This gear turns the table of a hand-cranked rotary table for milling.

- One turn of the worm must move the table exactly 4 degrees.
- Worm: single start, module 1, 18 mm pitch diameter, 20 degree pressure angle, hard steel. Its axis is 54 mm from the table's axis.
- Datum: the flat face under the table, 86 mm across. The worm's axis lies 13 mm below it.
- A ground register, 66.03 mm in diameter and 7 mm long, stands down from that face and centres the wheel.
- Six M5 holes for the wheel's screws are tapped 14 mm deep in that face, evenly spaced on a 77 mm circle.
- A fixed hub, 61 mm across, rises inside the wheel to 8 mm below the datum. The housing wall is at 62 mm radius.
- Load: 40 N m on the table. Greased.
- The worm backs away 3 mm to disengage, and must then clear the teeth.
- 1,500 a year.

Four degrees a turn from a single-start worm means 90 teeth, so the pitch diameter is 90 mm and the tooth force is 40 N m / 45 mm = 890 N. Phosphor bronze runs well against hard steel. If one tooth took all the force at its tip, its root, 10 mm wide and 2.3 mm thick, would see 890 N x 2.25 mm / 8.8 mm³ = 230 MPa. Cast phosphor bronze yields at about 150 MPa, so the blank is turned from hard-drawn CuSn8 tube, with a yield of 300 MPa or more.

The toothed face is 10 mm wide, centred on the worm. Its rim is 92.5 mm across, which leaves the retracted worm 0.75 mm of clearance. A shallow throat, 0.25 mm deep, keeps the tips off the worm's root. The flanks are hollowed to the worm's curve over the middle 3.4 mm, by sinking in a hob of the worm's size, so that contact is along lines and not at points.

Above the teeth an 86 mm hub reaches up to the table. It is smaller than the 87.5 mm root circle, so the first hob runs straight through. The 66 mm bore is a press fit on the register, which keeps the teeth true. Six 5.5 mm holes for M5 screws sit between bore and roots.

The model, in FreeCAD:

```python
"""Worm wheel. Its rim is throated and its flanks are hollow, so that the worm bears along lines.

Its origin is on the axis, in the lower, toothed face; z points up, and the datum under the table is at z = 18.
"""

import FreeCAD as App
import Part
from FreeCAD import Vector
from math import acos, atan, cos, degrees, pi, radians, sin, sqrt, tan

EDGE = 0.5  # usual chamfer
CLEAR = {3: 3.4, 5: 5.5, 6: 6.6, 8: 8.4}
MODULE, TEETH, WORM_PITCH_D, PRESSURE, BACKLASH = 1, 90, 18, 20, 0.05
LEAD, LEAD_ANGLE = pi * MODULE, degrees(atan(MODULE / WORM_PITCH_D))
WHEEL_PITCH_D = TEETH * MODULE
WORM_X, WORM_Z = (WHEEL_PITCH_D + WORM_PITCH_D) / 2, 32  # WORM_Z and BODY_H are heights above the housing's base
BODY_H = 50
TABLE_HUB_D = 86
TABLE_HUB_L = 5
REGISTER_D = 66
WHEEL_D = 92.5
WHEEL_FACE = 10
WHEEL_SCREW_ANGLES = range(30, 360, 60)
WHEEL_SCREW_R = 38.5
THROAT_R, FLANK_STOCK = WORM_PITCH_D / 2 - MODULE, 0.06  # a hob of the worm's size is sunk into that stock, and hollows each flank to the worm's curve
HOLLOW_HALF = sqrt(WORM_PITCH_D * FLANK_STOCK / tan(radians(PRESSURE)))
WHEEL_Z = WORM_Z - WHEEL_FACE / 2
WHEEL_T = BODY_H - TABLE_HUB_L - WHEEL_Z
AXIS = Vector(0, 0, 1)


def polar(r, angle, z=0):
    return Vector(r * cos(radians(angle)), r * sin(radians(angle)), z)


def wheel_gap(h):
    """The section of an involute tooth gap, h above the worm's axis."""
    r, base_r = WHEEL_PITCH_D / 2, WHEEL_PITCH_D / 2 * cos(radians(PRESSURE))
    involute = lambda at: tan(acos(base_r / at)) - acos(base_r / at)
    half = (LEAD / 4 + BACKLASH / 2 - FLANK_STOCK * min(1, (h / HOLLOW_HALF) ** 2)) / r - involute(r)
    twist = h * tan(radians(LEAD_ANGLE)) / r
    left, right = (
        [
            polar(at, degrees(twist + side * (half + involute(at))), WHEEL_FACE / 2 + h)
            for at in (r - 1.25 * MODULE, r, r + 1.5 * MODULE)
        ]
        for side in (1, -1)
    )
    return Part.Wire([
        Part.Arc(left[0], left[1], left[2]).toShape(),
        Part.LineSegment(left[2], right[2]).toShape(),
        Part.Arc(right[2], right[1], right[0]).toShape(),
        Part.LineSegment(right[0], left[0]).toShape(),
    ])


# The hollows reach over the middle of the face only, and the roots run straight
lofts = [
    Part.makeLoft([wheel_gap(h) for h in heights], True)
    for heights in ((-WHEEL_FACE / 2, -HOLLOW_HALF), (-HOLLOW_HALF, 0, HOLLOW_HALF), (HOLLOW_HALF, WHEEL_FACE / 2))
]
gap = lofts[0].fuse(lofts[1:])

throat_half = sqrt(THROAT_R**2 - (WORM_X - WHEEL_D / 2) ** 2)
throat_bottom = Vector(WHEEL_D / 2, 0, WHEEL_FACE / 2 - throat_half)
throat_top = Vector(WHEEL_D / 2, 0, WHEEL_FACE / 2 + throat_half)
throat = Part.Arc(throat_bottom, Vector(WORM_X - THROAT_R, 0, WHEEL_FACE / 2), throat_top).toShape()
outline = Part.makePolygon([
    throat_top,
    Vector(WHEEL_D / 2, 0, WHEEL_FACE),
    Vector(TABLE_HUB_D / 2, 0, WHEEL_FACE),
    Vector(TABLE_HUB_D / 2, 0, WHEEL_T - EDGE),
    Vector(TABLE_HUB_D / 2 - EDGE, 0, WHEEL_T),
    Vector(REGISTER_D / 2 + EDGE, 0, WHEEL_T),
    Vector(REGISTER_D / 2, 0, WHEEL_T - EDGE),
    Vector(REGISTER_D / 2, 0, EDGE),
    Vector(REGISTER_D / 2 + EDGE, 0, 0),
    Vector(WHEEL_D / 2, 0, 0),
    throat_bottom,
])
wheel = Part.Face(Part.Wire([throat] + outline.Edges)).revolve(Vector(0, 0, 0), AXIS, 360)
wheel = wheel.rotated(Vector(0, 0, 0), AXIS, 180 / TEETH)  # puts the seam of the rim in a gap, so that it splits no tooth

screws = [
    Part.makeCylinder(CLEAR[5] / 2, WHEEL_T, polar(WHEEL_SCREW_R, angle))
    for angle in WHEEL_SCREW_ANGLES
]
wheel = wheel.cut(screws)

gaps = [gap.rotated(Vector(0, 0, 0), AXIS, (180 + 360 * i) / TEETH) for i in range(TEETH)]
result = wheel.cut(gaps)
Part.show(result)
```
